A cushion needle in an air cylinder's cap must never be screwed right out while the cylinder is under pressure. This ring closes the needle's hole and stops it. From the spot face, 14 mm across, the cap can be threaded up to 10 mm in diameter and 4.8 mm deep. The needle has an M5 x 0.8 thread; its 5.8 mm stub must pass through the ring and stay reachable for a screwdriver, and its 7.9 mm collar must be stopped at a depth of 4.0. Air pushes the needle out with up to 62 N, and a careless fitter may force it against the ring. Once fitted, the ring should stay put; it may stand 2 mm proud. We use 2,400 a year.

The danger is a fitter who keeps turning and winds the ring out along with the needle. The ring's thread is therefore M10 x 0.5. If both turn together, the needle advances 0.8 mm a turn and the ring only 0.5, so the needle jams on the ring and goes no further. Threadlocker secures it as well.

It is turned from free-cutting steel, with the hexagon broached through and zinc plating. The hexagon, 6.1 mm across flats, does two jobs: a 6 mm key drives the ring, and the 5.8 mm stub passes with 0.15 mm each side. The 7.9 mm collar can't pass.

The ring reaches 4 mm into the cap, so its end is the stop. A 13 mm rim, 1.5 mm high with a rounded edge, seats on the spot face and fixes that depth. A relief under the rim lets it seat fully, and the conical mouth guides the screwdriver.

CAD program (FreeCAD, mm):

```python
"""Needle ring."""

import math

import FreeCAD as App
import Part
from FreeCAD import Vector

LEAD = 0.3
RING_D = 13
RING_PROUD = 1.5
RING_KEY = 6.1
RING_MOUTH_D = 8.6
RING_R = 0.8
RING_M = 10
RING_L = 4
RING_RELIEF = (9.3, 1.3)


def turned(points):
    """A solid of revolution: points are (radius, z) about Z."""
    outline = [Vector(r, 0, z) for r, z in points]
    face = Part.Face(Part.makePolygon(outline + outline[:1]))
    return face.revolve(Vector(0, 0, 0), Vector(0, 0, 1), 360)


thread, relief, rim, key, mouth = RING_M / 2, RING_RELIEF[0] / 2, RING_D / 2, RING_KEY / 2, RING_MOUTH_D / 2

# The mouth's cone runs down to the axis; the hexagon cuts away its middle
ring = turned([(0, -RING_L), (thread - LEAD, -RING_L), (thread, LEAD - RING_L), (thread, -RING_RELIEF[1]), (relief, -RING_RELIEF[1]), (relief, 0),
               (rim, 0), (rim, RING_PROUD), (mouth, RING_PROUD), (0, RING_PROUD - mouth)])

top_edge = [e for e in ring.Edges
            if isinstance(e.Curve, Part.Circle)
            and abs(e.Curve.Radius - rim) < 1e-6
            and abs(e.Curve.Center.z - RING_PROUD) < 1e-6]
ring = ring.makeFillet(RING_R, top_edge)

corner = key / math.cos(math.pi / 6)
hexagon = [Vector(corner * math.cos(i * math.pi / 3), corner * math.sin(i * math.pi / 3), -RING_L) for i in range(6)]
socket = Part.Face(Part.makePolygon(hexagon + hexagon[:1])).extrude(Vector(0, 0, 2 * RING_L))
ring = ring.cut(socket)

result = ring
Part.show(result)
```
